A rotary evaporator's 22 mm glass vapour tube must be gripped inside a steel hub, turn with it, and come free by hand after one turn of a lock. Measured forward from where the hub's rear cone is 24.4 mm wide, the bore opens at 15° to its axis up to 27.2 mm and ends at 58 mm; the lock, on a thread of 1.5 mm pitch, brings an opposing 15° cone that is 24.4 mm wide at 61 mm; and the tube has a groove 0.5 mm deep from 0.1 to 3 mm, with flanks that slope out to the full 22 mm at -0.8 and 3.9 mm. The grip passes 0.59 N m at up to 300 rpm, carries a 10 N flask 176 mm ahead of its front end, and resists the 38 N with which vacuum draws the tube backward; 3,000 are needed a year.

The part has to close evenly on glass and open far enough to let it go. Acetal is softer than glass and springs back; turning it from bar needs no mould at 3,000 a year.

- **Cones.** Both ends are turned to 15°. The lock pushes the rear cone into the hub, so both ends close together.
- **Slit.** One 2 mm slit runs the full 61 mm, so the whole length can close.
- **Bore.** At 21.96 mm it is 0.04 mm under the tube and touches before the lock is tight. The torque asks for 0.59 N m / 11 mm = 54 N of friction.
- **Bead.** A 0.4 mm bead at the rear drops into the tube's groove. One turn of the lock gives the two cones 1.5 mm of play between them. Pulling the tube draws the collet forward against the lock, so all the play falls to the rear and frees 1.5 × tan 15° = 0.4 mm a side there, just enough to let the bead out.
- **Slim rear.** The outside is 27 mm at the front but 26 mm behind. That leaves 0.6 mm a side for the bead to spring open; 27 mm would leave 0.1 mm.

The part in FreeCAD (millimetres):

```python
"""Tube collet. z runs forward along its axis; the brief's datum, where the hub's rear cone is 24.4 mm wide, lies at z = 20."""

import FreeCAD as App
import Part
from FreeCAD import Vector
from math import radians, tan

COLLET_Z, COLLET_END, COLLET_D, COLLET_TIP, COLLET_ANGLE, COLLET_SLIT, COLLET_GRIP = 20, 81, 27, 24.4, 15, 2, 0.02  # grips the vapour tube
COLLET_WAIST, COLLET_LAND, BEAD_H, BEAD_W = 26, 63, 0.4, 3  # its slim rear end springs a bead into the tube's groove
TUBE_D = 22


def turned(profile):
    """The (r, z) profile revolved about z."""
    points = [Vector(r, 0, z) for r, z in profile]
    face = Part.Face(Part.makePolygon(points + points[:1]))
    return face.revolve(Vector(0, 0, 0), Vector(0, 0, 1), 360)


def collet_cone(r, front=False):
    """The point at radius r of the cone that closes one end of the collet."""
    run = (r - COLLET_TIP / 2) / tan(radians(COLLET_ANGLE))
    return r, COLLET_END - run if front else COLLET_Z + run


COLLET_OUTSIDE = [collet_cone(COLLET_TIP / 2, True), collet_cone(COLLET_D / 2, True), (COLLET_D / 2, COLLET_LAND), (COLLET_WAIST / 2, COLLET_LAND - 1), collet_cone(COLLET_WAIST / 2), collet_cone(COLLET_TIP / 2)]
COLLET_INSIDE = [(TUBE_D / 2 + 0.5, COLLET_END), (TUBE_D / 2 - COLLET_GRIP, COLLET_END - 1.2), (TUBE_D / 2 - COLLET_GRIP, COLLET_Z + BEAD_W + 0.7),
                 (TUBE_D / 2 - BEAD_H, COLLET_Z + BEAD_W), (TUBE_D / 2 - BEAD_H, COLLET_Z)]
plus = turned(COLLET_OUTSIDE + COLLET_INSIDE[::-1])
minus = Part.makeBox(COLLET_D, COLLET_SLIT, COLLET_END - COLLET_Z, Vector(0, -COLLET_SLIT / 2, COLLET_Z))

result = plus.cut(minus)
Part.show(result)
```
